- The face to which tools are bolted on a robot arm. It passes all tool forces into a force sensor behind it.
- Datum: the tool face and its axis; depths count inward, and all angles counterclockwise as one looks at the tool face.
- Tools: ISO 9409-1-50-4-M6, with Ø63 spigot, Ø31.5 recess, four M6 on Ø50 at 45°, and a Ø6 pin hole at 0°.
- Sensor: hub face at 13.6 mm depth, with a Ø14 centring bore 3.5 mm deep. M3 screws come from behind on radius 19.5 at 70°, 160°, 250°, 340° and reach 4.5 mm in. A slot for a Ø4 dowel is at radius 18, 0°. The sensor's fixed outer ring, Ø50 to Ø63.9, begins at 14.1 mm depth; it keeps the O-ring in from behind and must not touch this part.
- Surrounding body: Ø64 bore, from 6.5 mm depth inward. It must not touch this part; an O-ring of 1.5 mm cord closes the gap.
- Load: 118 N and 20 N m in work, 44 N m when a wrist's brake slips.
- Splashes and dust; tools changed often.
- 4,000 a year.

Spigot, recess and sensor pilot must run true to each other, so the flange is turned from 6061-T6, then drilled, tapped and anodised.

The Ø63 rim stands 0.5 mm clear of the body all round, so rigid contact can't bypass the sensor. At the back, a Ø61.5 step 2 mm high seats the O-ring. The gap there is 1.25 mm, which squeezes the 1.5 mm cord by a sixth.

A Ø13.98 pilot, 3 mm long, centres the flange in the sensor. A Ø4 dowel hole makes it fit one way only.

When a wrist's brake slips, 44 N m of tilt loads the worst M3 with about 2 × 44/(4 × 0.0195) = 1.1 kN, which a grade 8.8 screw bears. The M6 threads are 8.5 mm deep.

Front and back holes share 13.6 mm of thickness. The recess, 6.2 mm deep, still leaves 7.4 mm of floor.

The part in FreeCAD (millimetres):

```python
"""Tool flange. z points out of the tool face, which lies at z = 44.6; the face on the sensor's hub lies at z = 31."""

import math
import FreeCAD as App
import Part
from FreeCAD import Vector

WRIST_3 = 99.6
LEAD, BREAK = 0.5, 0.3  # lead-in chamfer, broken edge
SLIP = 0.02
SEAM = 0.5
PITCH = {3: 0.5, 6: 1}
OUT, BAND = 46.5, 8.5
TOOL_FACE = WRIST_3 - OUT - BAND
ISO_R = 31.5
ISO_PCR = 25
ISO_RECESS = 15.75
ISO_DEPTH = 6.2
TOOL_WEB = 19
TOOL_WEB_T = 4
SENSOR_T = 8
SENSOR_HUB_PCR = 19.5
SENSOR_PILOT_R = 7
SENSOR_PILOT_H = 3
SENSOR_DOWEL = (18, 0)
SENSOR_Z = TOOL_WEB + TOOL_WEB_T
FLANGE_Z = SENSOR_Z + SENSOR_T


def polar(radius, degrees):
    return radius * math.cos(math.radians(degrees)), radius * math.sin(math.radians(degrees))


def spaced(count, start=0.0):
    return [start + 360 * k / count for k in range(count)]


ISO_BOLTS = spaced(4, 45)


def chamfered(profile):
    """The corners of a closed profile; a third number at a corner is its chamfer."""
    corners = []
    for before, here, after in zip(profile[-1:] + profile, profile, profile[1:] + profile[:1]):
        point = Vector(here[0], 0, here[1])
        if len(here) > 2:
            for p in (before, after):
                corners.append(point + (Vector(p[0], 0, p[1]) - point).normalize() * here[2])
        else:
            corners.append(point)
    return corners


def turned(profile):
    """A round piece, revolved from its (radius, z) corners."""
    corners = chamfered(profile)
    face = Part.Face(Part.makePolygon(corners + corners[:1]))
    return face.revolve(Vector(0, 0, 0), Vector(0, 0, 1), 360)


def axial(points, z, way):
    return [(Vector(x, y, z), Vector(0, 0, way)) for x, y in points]


def circle_of(radius, angles, z, way):
    return axial([polar(radius, a) for a in angles], z, way)


def stepped(places, d, depth, core, core_depth):
    """Tools for holes that run on under their full diameter with a narrower core."""
    return [Part.makeCylinder(d / 2, depth, at, way).fuse(Part.makeCylinder(core / 2, core_depth, at, way))
            for at, way in places]


def tapped(places, m, screw_in):
    """Blind threads for screws that reach in so far."""
    return stepped(places, m, screw_in + 2 * PITCH[m], m - PITCH[m], screw_in + 4 * PITCH[m])


def reamed(places, d, depth):
    """Blind reamed holes; the drilled hole runs on under each one."""
    return stepped(places, d, depth, d - 0.2, depth + 0.8)


def tool_flange_profile():
    seal, floor = ISO_R + SEAM - 1.25, TOOL_FACE - ISO_DEPTH
    pilot, low = SENSOR_PILOT_R - SLIP / 2, FLANGE_Z - SENSOR_PILOT_H
    return [(0, low), (pilot, low, LEAD), (pilot, FLANGE_Z), (seal, FLANGE_Z, BREAK), (seal, FLANGE_Z + 2), (ISO_R, FLANGE_Z + 2),
            (ISO_R, TOOL_FACE, LEAD), (ISO_RECESS, TOOL_FACE, LEAD), (ISO_RECESS, floor), (0, floor)]


ISO_HOLES = tapped(circle_of(ISO_PCR, ISO_BOLTS, TOOL_FACE, -1), 6, 6.5)
ISO_PIN_HOLE = reamed(circle_of(ISO_PCR, (0,), TOOL_FACE, -1), 6, ISO_DEPTH)
FLANGE_BACK_HOLES = tapped(circle_of(SENSOR_HUB_PCR, spaced(4, 70), FLANGE_Z, 1), 3, 4.5)
FLANGE_DOWEL_HOLE = reamed(axial([SENSOR_DOWEL], FLANGE_Z, 1), 4, 4.5)

flange = turned(tool_flange_profile())
flange = flange.cut(ISO_HOLES + ISO_PIN_HOLE + FLANGE_BACK_HOLES + FLANGE_DOWEL_HOLE)

result = flange.removeSplitter()
Part.show(result)
```
